This plate carries everything on a 0.87 kg skid-steered classroom car. Datum: middle of its top, x forward, y left; mm.

- Eight motor plates hang through it by stems 14 x 3 (up to 3.15 thick), centred at x ±43, y ±52.7 and ±74.5. Their heads, 34 long, rest on top.
- Tyres, 66 across, rise past it: axles at x ±63.6, inner faces at y ±77.5.
- Pan servo, up to 1.0 N m: shaft at (81, 0), case 20 x 40.4 centred at (81, −10), cable at its left end, M3 holes on 10 x 49.5.
- Side sensors: M3-size screw at (0, ±95.4), opening 14 x 12 at (0, ±86).
- M3 screws: battery holder (−76, ±20), board (−36, ±37.5) and (61, ±37.5).
- Snap-in switch for 3 mm panels, body 19 x 12.8, at (−97, 51.7).
- The arm's leads come down near (88, 44).

Outline at most 280 x 230. Indoors. 200 a year.

Nearly every demand is an opening in a flat plate, so I laser-cut it from 3 mm acrylic, which also suits the snap-in switch. It measures 236 x 200.

Four notches, 77 long, reach in to y = 76. They clear the tyres by 1.5 mm at the side and at least 5 mm fore and aft. Their inner corners have a 4 mm radius, because acrylic cracks from sharp ones.

The inner motor plates get closed slots of 14.2 x 3.35, which still leave the thickest stem 0.2 mm of play. The outer plates sit in recesses that open into the notches.

The servo's cut-out is 20.4 x 40.8, with a small bay for its cable. The arm's leads get a slot 12 wide and 41 long beside it. The battery's two holes are slots 9.5 long, as bought holders vary. There are also two side slots and a middle slot for leads, and a third sensor window at the front.

As plain rectangles, the motor plates' slots and recesses, the sensor windows and the switch opening would have sharp inner corners, from which the acrylic can crack. So each of these corners has a round relief 1 mm across, centred on the corner.

The part in FreeCAD (millimetres):

```python
"""Deck. z = 0 is its underside; the brief's datum, the middle of its top, is at z = 3."""

import FreeCAD as App
import Part
from FreeCAD import Vector

SHEET = 3                                   # extruded acrylic, bought to +-5% on its thickness
PLAY = 0.2                                  # tabs in slots
SHEET_PLAY = 0.25                           # room for a thick sheet
M3_HOLE = 3.2
BOX_W = 18.8
PLATE_X, MOTOR_Y = 43, 63.6
STEM_W = 14
PLATE_IN, PLATE_OUT = MOTOR_Y - BOX_W / 2 - SHEET, MOTOR_Y + BOX_W / 2 + SHEET
DECK_L, DECK_W, DECK_R = 236, 200, 5
NOTCH_X, NOTCH_L, NOTCH_R = 64, 77, 4
RELIEF_D = 1                                # in sharp inner corners, against cracks
SIDE_SLOT, SIDE_SLOT_Y, SIDE_SLOT_R = (31.5, 15), 51.5, 3.5
MID_SLOT, MID_SLOT_X = (16, 52), -27.7
ARM_SLOT, ARM_SLOT_AT = (12, 41), (88, 44.5)
PIN_WINDOW, WINDOW_INSET, SENSOR_SCREW_INSET = (14.2, 12), 14, 4.6
PILLARS = [(x, y) for x in (-36, 61) for y in (-37.5, 37.5)]
BATTERY_X, BATTERY_SLOT = -76, 9.5
SWITCH_AT = (-97, 51.7)
SWITCH_BODY = (19, 12.8, 11)
CELL_PITCH = 20
SERVO_L = 40.4
SERVO_W = 20
SERVO_MID = 10
SERVO_HOLE_PITCH = (49.5, 10)
GROMMET_OUT = 1.5
PAN_X = 81
CORNERS = [(1, -1), (1, 1), (-1, -1), (-1, 1)]  # signs for the servo's four holes

UP = Vector(0, 0, 1)
CUT_Z, CUT_H = -1, SHEET + 2                # cutters stand out on both sides of the sheet


def servo_holes():
    """The four flange holes, seen from the servo's shaft."""
    return [(SERVO_MID + sx * SERVO_HOLE_PITCH[0] / 2, sy * SERVO_HOLE_PITCH[1] / 2) for sx, sy in CORNERS]


def block(x, y, length, width):
    """Cutter for a plain rectangle centred on (x, y)."""
    return Part.makeBox(length, width, CUT_H, Vector(x - length / 2, y - width / 2, CUT_Z))


def rounded(x, y, length, width, radius):
    """Cutter for a rectangle with rounded corners."""
    box = block(x, y, length, width)
    return box.makeFillet(radius, [e for e in box.Edges if e.BoundBox.ZLength > 1])


def window(x, y, length, width):
    """Cutter for a rectangle with a round relief in each corner."""
    arcs = []
    for i, (sx, sy) in enumerate([(1, 1), (-1, 1), (-1, -1), (1, -1)]):
        corner = Vector(x + sx * length / 2, y + sy * width / 2, CUT_Z)
        arcs.append(Part.makeCircle(RELIEF_D / 2, corner, UP, 90 * i - 90, 90 * i + 180))
    edges = []
    for i, arc in enumerate(arcs):
        start = arcs[i - 1].valueAt(arcs[i - 1].LastParameter)
        end = arc.valueAt(arc.FirstParameter)
        edges += [Part.LineSegment(start, end).toShape(), arc]
    return Part.Face(Part.Wire(edges)).extrude(UP * CUT_H)


def slot(x, y, width, length):
    """Cutter for a slot with round ends, its length along y."""
    r = width / 2
    h = length / 2 - r
    edges = [
        Part.makeCircle(r, Vector(x, y + h, CUT_Z), UP, 0, 180),
        Part.LineSegment(Vector(x - r, y + h, CUT_Z), Vector(x - r, y - h, CUT_Z)).toShape(),
        Part.makeCircle(r, Vector(x, y - h, CUT_Z), UP, 180, 360),
        Part.LineSegment(Vector(x + r, y - h, CUT_Z), Vector(x + r, y + h, CUT_Z)).toShape(),
    ]
    return Part.Face(Part.Wire(edges)).extrude(UP * CUT_H)


def hole(x, y):
    """Cutter for an M3 screw hole."""
    return Part.makeCylinder(M3_HOLE / 2, CUT_H, Vector(x, y, CUT_Z))


deck = Part.makeBox(DECK_L, DECK_W, SHEET, Vector(-DECK_L / 2, -DECK_W / 2, 0))
deck = deck.cut([block(sx * NOTCH_X, sy * DECK_W / 2, NOTCH_L, DECK_W - 2 * PLATE_OUT) for sx, sy in CORNERS])
deck = deck.makeFillet(DECK_R, [e for e in deck.Edges
                                if e.BoundBox.ZLength > 1 and abs(e.CenterOfMass.y) > DECK_W / 2 - 1])
deck = deck.makeFillet(NOTCH_R, [e for e in deck.Edges
                                 if e.BoundBox.ZLength > 1 and abs(abs(e.CenterOfMass.y) - PLATE_OUT) < 0.01])

cutters = []

# Motor plates: a slot for the inner one, a notch in the edge for the outer one
tab_l, tab_w = STEM_W + PLAY, SHEET + SHEET_PLAY + 0.1
for sx, sy in CORNERS:
    cutters.append(window(sx * PLATE_X, sy * (PLATE_IN + SHEET / 2), tab_l, tab_w))
    # Twice as wide, so that its outer corners lie clear of the edge
    notch_y = PLATE_OUT - SHEET / 2 + tab_w / 2
    cutters.append(window(sx * PLATE_X, sy * notch_y, tab_l, 2 * tab_w))

# Cable ways
for y in (-SIDE_SLOT_Y, SIDE_SLOT_Y):
    cutters.append(rounded(0, y, *SIDE_SLOT, SIDE_SLOT_R))
cutters.append(slot(MID_SLOT_X, 0, *MID_SLOT))
cutters.append(slot(*ARM_SLOT_AT, *ARM_SLOT))

# Sensor stations, left, right and front: a window for the pins and one screw
for side in (1, -1):
    cutters.append(window(0, side * (DECK_W / 2 - WINDOW_INSET), *PIN_WINDOW))
    cutters.append(hole(0, side * (DECK_W / 2 - SENSOR_SCREW_INSET)))
cutters.append(window(DECK_L / 2 - WINDOW_INSET, 0, PIN_WINDOW[1], PIN_WINDOW[0]))
cutters.append(hole(DECK_L / 2 - SENSOR_SCREW_INSET, 0))

# Pan servo, with a notch for its grommet
cutters.append(rounded(PAN_X, -SERVO_MID, SERVO_W + 2 * PLAY, SERVO_L + 2 * PLAY, 1))
cutters.append(rounded(PAN_X, SERVO_L / 2 - SERVO_MID, 4.6, 2 * (GROMMET_OUT + 2 * PLAY), 1))
for x, y in [(PAN_X + y, -x) for x, y in servo_holes()] + PILLARS:
    cutters.append(hole(x, y))

for y in (-CELL_PITCH, CELL_PITCH):
    cutters.append(slot(BATTERY_X, y, M3_HOLE, BATTERY_SLOT))
cutters.append(window(*SWITCH_AT, SWITCH_BODY[0] + PLAY, SWITCH_BODY[1] + PLAY))

result = deck.cut(cutters).removeSplitter()
Part.show(result)
```
